One of two rails that carry a 12 mm aluminium table top, 240 a year. The rail hangs on a single steel arm, 80 mm wide and 60 mm high, that butts against its side with its top 12 mm below the table's underside. From that arm's centre line the table's front edge lies 787 mm ahead and its rear edge 407 mm behind. M6 countersunk screws come down through the table on the rail's middle line at 578 mm ahead, 25 mm ahead and 92 mm behind, and at 600 mm ahead in a pair 13 mm to each side. Fixtures at the front edge can load the rail with 700 N there. The shop is dry, and the rail must not show beyond the table.

With one support, the rail is a long cantilever to the front. At the arm's edge the moment is 700 x 747 mm = 523 Nm. A box tube of S235, 50 x 80 mm with 6 mm wall, takes this with 20 MPa, and its front end sinks by about 0.3 mm as it bends. The arm, a tube 207 mm long with 6 mm wall, twists under the same load and lowers that end by about another 0.6 mm. I stand the rail on its narrow side, because lying flat it would be less than half as stiff.

The tube is sawn to 1,010 mm: 640 mm ahead of the arm and 370 behind, so it stays under the table at both ends. The 80 mm height gives the arm's 60 mm room for welds above and below. The five M6 threads go straight through the top wall, one diameter deep. The front pair at ±13 mm still lies on the flat between the tube's 9 mm corners. They are tapped after welding, then the rail is powder coated with the threads plugged.

The part in FreeCAD (millimetres):

```python
"""Bearer."""

import FreeCAD as App
import Part
from FreeCAD import Vector

BEARER = (50, 80)
BEARER_Y = (-450, 560)
BEARER_WALL = 6
BEARER_R = 9
TABLE_SCREW = (6, 20)
TABLE_SCREWS = ((0, -388), (-13, -410), (13, -410), (0, 165), (0, 282))  # across: from the rail's middle line; along, like BEARER_Y: from the table's middle, 190 mm ahead of the arm's centre line


def rounded_bar(width, height, r, length):
    bar = Part.makeBox(length, width, height, Vector(-length / 2, -width / 2, -height / 2))
    return bar.makeFillet(r, [e for e in bar.Edges if abs(e.Length - length) < 1e-6])


def box_tube(size, wall, r, length):
    outside = rounded_bar(size[0], size[1], r, length)
    inside = rounded_bar(size[0] - 2 * wall, size[1] - 2 * wall, r - wall, length + 2)
    return outside.cut(inside)


BEARER_L = BEARER_Y[1] - BEARER_Y[0]


def bearer_holes():
    """The rail lies along X, its front end toward -X. The origin is its middle, 135 mm ahead of the arm's centre line."""
    return [
        Part.makeCylinder(
            TABLE_SCREW[0] / 2,
            BEARER_WALL + 2,
            Vector(y - sum(BEARER_Y) / 2, x, BEARER[1] / 2 + 1),
            Vector(0, 0, -1),
        )
        for x, y in TABLE_SCREWS
    ]


result = box_tube(BEARER, BEARER_WALL, BEARER_R, BEARER_L).cut(bearer_holes())
Part.show(result)
```
